Please design the bottom tray of a bench thermal cycler. It carries the 7 kg instrument on four feet and closes the case under a 230 V supply.

Datum: X from the centre plane, Y back from the front face, Z up from the bench.

- **Feet:** 8 mm high, at X ±100, Y 37 and 305.
- **Steel frame:** underside at Z 17, screwed at X ±118, Y 195 and 297. Its back wall, 217 mm wide, stands flush with the case's back at Y 328. Its front wall stands at Y 190.
- **Circuit boards:** underside at Z 17, eleven screws, drilling plan to follow.
- **Hood:** 256 x 328 mm outside, walls 2.5 mm at the sides and 3 mm in front, rests at Z 53 and must find its place by itself. 3.5 mm tapping screws from below at X ±120, Y 45, 175 and 320.
- **Air:** at least 2,000 mm² of inlet, out of sight under the front edge, in openings under 4 mm wide.

Users swab the case with 70% ethanol. We need 3,000 a year.

The tray holds a frame and two boards at one level, carries about 70 N and lets air in unseen. At 3,000 a year I mould it in PC-ABS V0, which is flame-retardant, as it lies under mains parts. Walls are 2.5 mm with 1 degree of draft.

The lower front edge is cut back from Z 42 to Y 21 at the floor. There, 33 slots give about 33 x 3.5 x 22 = 2,500 mm². They run upright, in the mould's draw, so they need no slides.

Nineteen 6.4 mm bosses rise to Z 17 and take 2.9 mm tapping screws for feet, frame and boards. Two cross ribs of the same height support the frame across its width.

Six 12.4 mm columns reach the rim. A well runs up each from below and leaves a 2.5 mm seat, so that 13 mm screws reach the hood. Eight ribs with tapered tips stand 3 mm above the rim and guide the hood on. The back is open, 219 mm wide, for the frame's wall.

The part in CadQuery (millimetres):

```python
"""Tray. X and Z are as in the brief, but Y = 0 lies 165 mm behind the front face."""

import math
import cadquery as cq

SIDES = (-1, 1)


def pairs(x, *others):
    """Places left and right of the middle."""
    return [(s * x, other) for other in others for s in SIDES]


WALL = 2.5
DRAFT = 1
BOSS = 6.4
PILOT = 2.3
BIG_BOSS = 7.4
BIG_CLEAR = 3.9
WIDTH = 256
FRONT = -165
BACK = 163
EDGE_R = 3
FOOT_H, SEAM, CHIN_Y, CHIN_Z = 8, 53, -144, 42
COVER_X, COVER_T = 109, 3
VENT_W = 3.5
VENT_PITCH = 7
CHIN_VENTS, CHIN_VENT_Y = 33, (-158, -136)
CASE_X = 120
CASE_YS = (-120, 10, 155)
FRONT_GUIDES, SIDE_GUIDES, GUIDE_H = (3.5 * VENT_PITCH, 11.5 * VENT_PITCH), (-60, 55), 3  # ribs on the tray that pilot the hood
FEET = pairs(100, -128, 140)
STAND = 17  # top of the tray's bosses
STEEL_X = COVER_X - 0.5
BULKHEAD_Y = 25
EARS = pairs(118, 30, 132)
BOARD_Y = -62
POWER_X = -32
POWER_HOLES = pairs(75, -50, 50) + [(-10, 50), (30, 50), (-20, -50)]
CONTROL_X = 84
CONTROL_HOLES = pairs(25, -45, 45)


def pegs(points, z, d, h, draft=0.5):
    """Drafted bosses or core pins, d across at their roots on height z."""
    cone = cq.Solid.makeCone(d / 2, d / 2 - h * math.tan(math.radians(draft)), h)
    return cq.Workplane(origin=(0, 0, z)).pushPoints(points).eachpoint(lambda loc: cone.moved(loc))


def tray_body(inset=0):
    chin = cq.Plane((0, FRONT, CHIN_Z), (1, 0, 0), (0, CHIN_Z - FOOT_H, CHIN_Y - FRONT))
    outline = (
        cq.Sketch()
        .rect(WIDTH - 2 * inset, BACK - FRONT - 2 * inset)
        .vertices()
        .fillet(EDGE_R + 1 - inset)
    )
    below_chin = cq.Workplane(chin).workplane(offset=inset).rect(600, 600).extrude(-200)
    return (
        cq.Workplane()
        .placeSketch(outline)
        .extrude(SEAM - FOOT_H - inset, taper=DRAFT)
        .mirror("XY")
        .translate((0, (FRONT + BACK) / 2, SEAM))
        .cut(below_chin)
        .faces("<Z")
        .edges()
        .fillet(EDGE_R + 0.5 - inset)
    )


def tray_wells():
    # Counterbores for the case screws
    return pegs(pairs(CASE_X, *CASE_YS), FOOT_H, BIG_BOSS + 0.6, SEAM - FOOT_H - WALL)


def tray_notch():
    # Opening for the chassis' back wall
    return (
        cq.Workplane()
        .rect(2 * STEEL_X + 2, 10)
        .extrude(SEAM - STAND + 0.5, taper=DRAFT)
        .mirror("XY")
        .translate((0, BACK, SEAM))
    )


BOARD_SCREWS = [(POWER_X + x, BOARD_Y + y) for x, y in POWER_HOLES] + [(CONTROL_X + x, BOARD_Y + y) for x, y in CONTROL_HOLES]

floor = FOOT_H + WALL
guide_space = tray_body(1).union(
    cq.Workplane(origin=(0, (FRONT + BACK) / 2, SEAM))
    .rect(WIDTH - 2 * WALL - 2 * 0.2, BACK - FRONT - 2 * COVER_T - 2 * 0.2)
    .extrude(GUIDE_H, taper=15)
)
front_guides = (
    cq.Workplane(origin=(0, 0, floor))
    .pushPoints([(s * x, FRONT + 4) for x in FRONT_GUIDES for s in SIDES])
    .rect(2, 7)
    .extrude(SEAM + GUIDE_H - floor, taper=0.5)
)
side_guides = (
    cq.Workplane(origin=(0, 0, floor))
    .pushPoints(pairs(WIDTH / 2 - 4, *SIDE_GUIDES))
    .rect(7, 2)
    .extrude(SEAM + GUIDE_H - floor, taper=0.5)
)
guides = front_guides.union(side_guides).intersect(guide_space)

# ribs under the walls of the chassis
ribs = (
    cq.Workplane(origin=(0, 0, floor))
    .pushPoints([(0, BULKHEAD_Y - 1), (0, BACK - 6)])
    .rect(WIDTH - 2 * WALL, 1.6)
    .extrude(STAND - floor, taper=0.5)
)
pilots = cq.Workplane().pushPoints(FEET + EARS + BOARD_SCREWS).circle(PILOT / 2).extrude(STAND)
case_holes = cq.Workplane().pushPoints(pairs(CASE_X, *CASE_YS)).circle(BIG_CLEAR / 2).extrude(SEAM)
vents = (
    cq.Workplane(origin=(0, sum(CHIN_VENT_Y) / 2, FOOT_H - 1))
    .rarray(VENT_PITCH, 1, CHIN_VENTS, 1)
    .rect(VENT_W + 0.3, CHIN_VENT_Y[1] - CHIN_VENT_Y[0])
    .extrude(CHIN_Z - FOOT_H, taper=0.5)
)

tray = (
    tray_body()
    .cut(tray_body(WALL))
    .union(guides)
    .union(pegs(pairs(CASE_X, *CASE_YS), floor - 1, 12.4, SEAM - floor + 1))
    .union(pegs(FEET + EARS + BOARD_SCREWS, floor, BOSS, STAND - floor))
    .union(ribs)
    .cut(pilots)
    .cut(tray_wells())
    .cut(tray_notch())
    .cut(case_holes)
    .cut(vents)
)

result = tray
```
